At the back of a robot drive, a slow-turning cable tube needs a bearing that also centres the encoder's reader board. Datum: the brake's back face on the drive axis, plus away from the brake.
- Brake: round rim 63.98 mm, running forward from 0; two M2.5 threads at (0, ±22), 5.5 mm deep.
- Reader board: 41 mm across, with an ear of 3 mm radius round each of its two screws (50 mm over both), back face at 9.6 mm, on spacers over those threads. Its 21.04 mm bore should locate on the bearing.
- Bearing 15 x 21 x 4, from 8.6 to 12.6 mm, turning at 30 rpm.
- Encoder rings up to 38 mm across spin under the board.
- A plate that ties the wires is screwed on behind, M2.5 at (-10, ±8.5).
- Behind the board, the space beyond x = 15 mm belongs to a second drive. The motor's 3.5 mm lead comes out at x = -30 mm.
- Yearly need: 800.

The bearing has to share the brake's axis, so the piece grips the brake's rim. I turn it as a cup from 6061, with the 64 mm pilot and the bearing seat cut in one chucking. Then I mill two flanks away to leave a strip 26 mm wide, clear of the second drive on one side and of the motor lead on the other.

What remains is a bridge on two legs, 2 mm thick, which reach 3 mm over the rim. Its floor rests on the reader board and is 3.8 mm thick. The seat is 20.99 mm across and only 3 mm deep, so the 4 mm bearing stands 1 mm out and enters the board's bore. A lip 0.8 mm thick stops the bearing.

Two screws pass floor, board and spacers into the brake, with heads sunk 2.3 mm. The two M2.5 threads for the tie plate go right through the floor.

The part in CadQuery (millimetres):

```python
"""Shoulder encoder bridge. Carries the cable tube's bearing, which turns at the joint's speed only and centres the reader.
Here z runs toward the brake, against the brief's plus, and the brake's back face lies at z = -43.5."""

import cadquery as cq

K5 = 0.01  # interference of a bearing's fast ring, and of the wave generator
CLEAR = {2.5: 2.9}
CARRIER_FLOOR = 3
PLATE = 4
BRAKE_T = 9.5
READER_LIFT = 8
BRIDGE_W, BRIDGE_T, BRIDGE_WALL, BRIDGE_SKIRT = 26, 3.8, 2, 3  # the encoder bridge, which is centred on the brake's rim
BRIDGE_SEAT = 3
BRIDGE_SINK = 2.3
CLAMP_SCREW = (-10, 8.5)
PCB = 1.6


class Module:
    """Sizes of a dual-joint module. A drive's z runs toward its output, from the seat of the gear."""

    def __init__(self, stack, winding, tube, brake):
        self.brake = brake
        self.stack_top = -CARRIER_FLOOR - 1 - winding
        self.plate_top = self.stack_top - stack - winding - 2
        self.plate_back = self.plate_top - PLATE
        self.brake_back = self.plate_back - BRAKE_T
        self.reader = self.brake_back - READER_LIFT
        self.bridge_floor = self.reader - PCB
        self.bridge_back = self.bridge_floor - BRIDGE_T
        self.tube_bearing_d = tube + 6
        self.encoder = self.tube_bearing_d + 17


SHOULDER = Module(stack=14, winding=5, tube=15, brake=64)


def reader_holes(m):
    return [(0, side * (m.encoder + 6) / 2) for side in (-1, 1)]


CLAMP_HOLES = [(CLAMP_SCREW[0], side * CLAMP_SCREW[1]) for side in (-1, 1)]


def bridge_profile(m):
    outer, top = m.brake / 2 + BRIDGE_WALL, m.brake_back + BRIDGE_SKIRT
    seat, lip = (m.tube_bearing_d - K5) / 2, m.bridge_floor - BRIDGE_SEAT
    rim, bore = m.brake / 2, m.tube_bearing_d / 2 - 1
    chamfer = 0.3
    return [
        (outer, m.bridge_back),
        (outer, top - chamfer),
        (outer - chamfer, top),
        (rim + chamfer, top),
        (rim, top - chamfer),
        (rim, m.bridge_floor),
        (seat + chamfer, m.bridge_floor),
        (seat, m.bridge_floor - chamfer),
        (seat, lip),
        (bore, lip),
        (bore, m.bridge_back),
    ]


m = SHOULDER
back = (0, 0, m.bridge_back)

bridge = (
    cq.Workplane("XZ")
    .polyline(bridge_profile(m))
    .close()
    .revolve(360, (0, 0), (0, 1))
    .intersect(cq.Workplane("XY", origin=back).box(BRIDGE_W, 2 * m.brake, -2 * m.bridge_back))
)

# reader screws, with their heads sunk into the back
bridge = bridge.cut(
    cq.Workplane("XY", origin=back).pushPoints(reader_holes(m)).circle(CLEAR[2.5] / 2).extrude(2 * BRIDGE_T, both=True)
)
bridge = bridge.cut(
    cq.Workplane("XY", origin=back).pushPoints(reader_holes(m)).circle(2.4).extrude(BRIDGE_SINK)
)

# clamp screws
bridge = bridge.cut(
    cq.Workplane("XY", origin=back).pushPoints(CLAMP_HOLES).circle(1.25).extrude(2 * BRIDGE_T, both=True)
)

result = bridge
```
